- Rear side of a busway tee's housing. Sheds the conductors' heat and carries 9 kA of earth fault current for 1 s. 500 a year.
- Datum: tee centre; x along the run, y rearward, z up. Rear limit y = 90.
- Butts on the next sections at x = ±372, where joint bolts need 50 mm openings at z = 0.
- Clamp walls bring heat to faces at z = ±51, out to y = 76.5. Earth brackets carry the fault current to and from the same faces, from x = ±289 to ±371 and out to y = 82.8. Spacers pass inside y = 59.
- On the line y = 69, above and below: M5 press-in studs (5.1 holes, 9.5 heads underneath) at x = ±268, ±310, ±350; 4.8 rivets at ±170, below also 0 and ±85. Above only: clinch nuts (6.4 holes) at ±91, ±108, ±125.
- Covers land at z = ±71 on 3 mm wide gaskets. M4 screws enter from behind at z = 63, x = ±128.5, ±238.5, and z = -63, x = ±80, ±240.

Everything but the end openings and holes is constant along x, so this is an extrusion in 6063-T6, sawn to 744 mm, notched, drilled and powder coated. The faces at z = ±51 are then brushed bright, under joint compound, where clamp walls and earth brackets lie: paint there would hold back the heat and block the fault current.

Two 4 mm shelves give the faces at z = ±51. Under each, a 10.4 mm slot between web and lip takes the stud heads and the horn that presses them in. The shelf edge at y = 60.8 clears the spacers.

The 3 mm web is set back to leave a recess for seven fins, 10 mm high at 8 mm pitch. Their tips stay 2.8 mm inside the rear limit, so they are guarded by the flanges.

Each flange has a 3 mm bead inside. Its top carries the gasket, and its face backs the cover's leg when the screw pulls; the face leans 4 degrees so the leg swings clear. The screw holes are 5 mm, to take the cover's scatter.

The 50 mm notches cut most of the finned web, but about 570 mm² is left: 16 A/mm² at 9 kA.

The part in CadQuery (millimetres):

```python
"""Rear main side plate."""

from math import radians, tan
import cadquery as cq

SIDES = (-1, 1)
MAIN_ARM = 400  # centre to the bars' tips
OVERHANG = 28  # of the bars beyond the side plates
MAIN_END = MAIN_ARM - OVERHANG
HALF_WIDTH = 90
HALF_HEIGHT = 71
WALL = 3
DIE_RADIUS = 0.4
RECESS = 45  # axis to the flange's inner edge
SHELF_TOP = 51
SHELF_THICK = 4
SHELF_UNDER = SHELF_TOP - SHELF_THICK
BOLT_Y = 69
HEAD_SLOT = 10.4  # takes the studs' heads and the clinch nuts, and the steel horn on which they are pressed in
WEB_IN = BOLT_Y + HEAD_SLOT / 2
WEB_OUT = WEB_IN + WALL
SHELF_EDGE = BOLT_Y - HEAD_SLOT / 2 - WALL
LIP_TIP = SHELF_UNDER - WALL
FLANGE_IN = HALF_WIDTH - WALL
LAND_OUT = FLANGE_IN + 0.6  # a cover lands on the flange's inner edge, out to here
FLANGE_FALL = 0.6  # from there outward
BEAD = 3  # a rib inside each flange, which carries a gasket and holds a cover's leg
BEAD_UNDER = 59
BEAD_TOP = 67
BEAD_LEAN = 4  # degrees, of its face: the cover's rear leg swings clear of it
FINS = 7
FIN_PITCH = 8
FIN_HEIGHT = 10
FIN_ROOT = 2.6
FIN_TIP = 1.8
NOTCH_D = 50  # round the joint bolt; it clears the disc spring and seats the bolt's rubber cap
COVER_START = 75  # top and branch covers end on the corner seal, clear of each other
MAIN_COVER_END = 292
TOP_MIDDLE = (COVER_START + MAIN_COVER_END) / 2
SCREW_Z = (BEAD_UNDER + BEAD_TOP) / 2
SHORT_SCREWS = (-55, 55)  # from a cover's middle: left and right covers are alike, and none fits back to front
LONG_SCREWS = (-240, -80, 80, 240)
SEAL_THICK = 12  # sponge, too thick to buckle
WALL_PAD = 5  # thickness of the clamp walls where they lie on the shelves; here it only sets the drills' length
RIVET_PITCH = 85
BOTTOM_TIES = [k * RIVET_PITCH for k in range(-2, 3)]
TOP_TIES = [-2 * RIVET_PITCH, 2 * RIVET_PITCH]
CLEAT_BOLTS = [91, 108, 125]  # from the tee's centre, along the run and up the branch
RUN_CLEAT_BOLTS = [way * x for way in SIDES for x in CLEAT_BOLTS]
BLOCK_THICK = 24  # of a spacer, along x
BLOCK_BACK = SEAL_THICK + BLOCK_THICK / 2  # from the covers' end to its studs: the end seal lies on it, flush with that end
STUDS_BACK = (22, 62)  # from the side plate's end
MAIN_STUD_ROW = [way * x for way in SIDES for x in (MAIN_COVER_END - BLOCK_BACK, *[MAIN_END - back for back in STUDS_BACK])]
STUD_HOLE = 5.1
CLINCH_HOLE = 6.4
SCREW_HOLE = 5  # takes the scatter of the cover's place
RIVET_HOLE = 4.9
MAIN_HOLES = {STUD_HOLE: (MAIN_STUD_ROW,) * 2, CLINCH_HOLE: (RUN_CLEAT_BOLTS, []),
              RIVET_HOLE: (TOP_TIES, BOTTOM_TIES)}
MAIN_SCREWS = [*[(way * TOP_MIDDLE + x, SCREW_Z) for way in SIDES for x in SHORT_SCREWS],
               *[(x, -SCREW_Z) for x in reversed(LONG_SCREWS)]]


def both_edges(half):
    """A closed outline from its half at +z."""
    return [*half, *[(y, -z) for y, z in reversed(half)]]


def shelf_holes(diameter, upper, lower):
    """Drills on the bolt line, through the upper and the lower shelf."""
    places = [*[(x, BOLT_Y, SHELF_TOP) for x in upper], *[(x, BOLT_Y, -SHELF_TOP) for x in lower]]
    return cq.Workplane("XY").pushPoints(places).cylinder(2 * WALL_PAD + 1, diameter / 2)


def bead_face(z):
    """Where the bead's leaning face lies at this height."""
    return FLANGE_IN - BEAD - (BEAD_TOP - z) * tan(radians(BEAD_LEAN))


def side_outline():
    fins = [(y, (k - FINS // 2) * FIN_PITCH + z) for k in range(FINS) for y, z in (
        (WEB_OUT, -FIN_ROOT / 2), (WEB_OUT + FIN_HEIGHT, -FIN_TIP / 2),
        (WEB_OUT + FIN_HEIGHT, FIN_TIP / 2), (WEB_OUT, FIN_ROOT / 2))]
    return fins + both_edges([
        (WEB_OUT, SHELF_UNDER), (FLANGE_IN - WALL, SHELF_UNDER), (FLANGE_IN, RECESS), (HALF_WIDTH, RECESS),
        (HALF_WIDTH, HALF_HEIGHT - FLANGE_FALL), (LAND_OUT, HALF_HEIGHT), (FLANGE_IN, HALF_HEIGHT),
        (FLANGE_IN, BEAD_TOP), (bead_face(BEAD_TOP), BEAD_TOP), (bead_face(BEAD_UNDER), BEAD_UNDER),
        (FLANGE_IN, BEAD_UNDER), (FLANGE_IN, SHELF_TOP), (SHELF_EDGE, SHELF_TOP), (SHELF_EDGE, LIP_TIP),
        (SHELF_EDGE + WALL, LIP_TIP), (SHELF_EDGE + WALL, SHELF_UNDER), (WEB_IN, SHELF_UNDER)])


def die(outline):
    """An extrusion's section, its corners rounded."""
    return cq.Sketch().polygon([*outline, outline[0]]).vertices().fillet(DIE_RADIUS)


def profile(section, start, end):
    """A sawn length of an aluminium extrusion, along x."""
    return cq.Workplane("YZ", origin=(start, 0, 0)).placeSketch(section).extrude(end - start)


plate = profile(die(side_outline()), -MAIN_END, MAIN_END)

notches = (
    cq.Workplane("XZ")
    .pushPoints([(way * MAIN_END, 0) for way in SIDES])
    .circle(NOTCH_D / 2)
    .extrude(-HALF_WIDTH)
)
plate = plate.cut(notches)

for diameter, rows in MAIN_HOLES.items():
    plate = plate.cut(shelf_holes(diameter, *rows))

screw_holes = (
    cq.Workplane("XZ")
    .pushPoints(MAIN_SCREWS)
    .circle(SCREW_HOLE / 2)
    .extrude(-HALF_WIDTH)
)
result = plate.cut(screw_holes)
```
